Four small cord pulleys go into every machine, 1,200 a year. They guide the hoist cord of a claw crane.

Each turns freely on a fixed brass pin of 4.42 mm diameter, between two shoulders 5.4 mm apart. The nylon cord is 1.2 mm thick and wraps half a turn. Its centre line must run 5 mm from the pin's axis, midway between the shoulders. The drum's flange passes 6.9 mm from the axis.

The cord normally pulls 4.3 N at 72 mm/s. A stalled motor can pull 67 N for a moment. Now and then the cord goes slack and must not climb out. No lubrication, indoor dust.

Acetal runs dry on brass, so the pulley is its own bearing and needs no bush. A stalled cord loads the pin with 2 x 67 = 134 N, which over 4.5 x 5 mm is 6 MPa and lasts only a moment. In normal use it is 0.4 MPa.

The groove's root is 8.8 mm across, which puts the cord's centre at 5 mm. It is 2 mm wide with a round bottom, so the cord lies free without wedging. The rim is 13 mm across, the largest that passes the drum's flange with some clearance, and makes the groove 2.1 mm deep to hold a slack cord.

At 5 mm wide it keeps 0.4 mm of end play. It is turned and its 4.5 mm bore reamed in one set-up, so groove and bore run true.

CAD program (build123d, mm):

```python
"""Pulley."""

from build123d import *

CORD = 1.2
PULLEY_R = 5
PULLEY_D = 13
PULLEY_W = 5
PIN = 4.5
Z = Vector(0, 0, 1)
CUT = Mode.SUBTRACT


def drill(points, axis, d, depth=10, mode=CUT):
    """Round holes (or bosses), each centred on its point."""
    with Locations(*[Plane(p, z_dir=axis).location for p in points]):
        Cylinder(d / 2, depth, mode=mode)


def barrel(d, z0, z1, at=(0, 0), mode=Mode.ADD):
    drill([(*at, (z0 + z1) / 2)], Z, d, abs(z1 - z0), mode)


def lathe(*points, mode=Mode.ADD):
    """Revolves a half section of (diameter, z) corners about z."""
    revolve(Face(Wire.make_polygon([(d / 2, 0, z) for d, z in points])), Axis.Z, mode=mode)


def recess(root, z0, z1):
    lathe((root, z0), (root + 40, z0), (root + 40, z1), (root, z1), mode=CUT)


def round_groove(root, r, z):
    with Locations((0, 0, z)):
        Torus(root / 2 + r, r, mode=CUT)


PULLEY_ROOT, PULLEY_GROOVE = 2 * PULLEY_R - CORD, 2

with BuildPart() as part:
    barrel(PULLEY_D, 0, PULLEY_W)
    barrel(PIN, 0, PULLEY_W, mode=CUT)
    round_groove(PULLEY_ROOT, PULLEY_GROOVE / 2, PULLEY_W / 2)
    recess(PULLEY_ROOT + PULLEY_GROOVE, (PULLEY_W - PULLEY_GROOVE) / 2, (PULLEY_W + PULLEY_GROOVE) / 2)

result = part.part
```
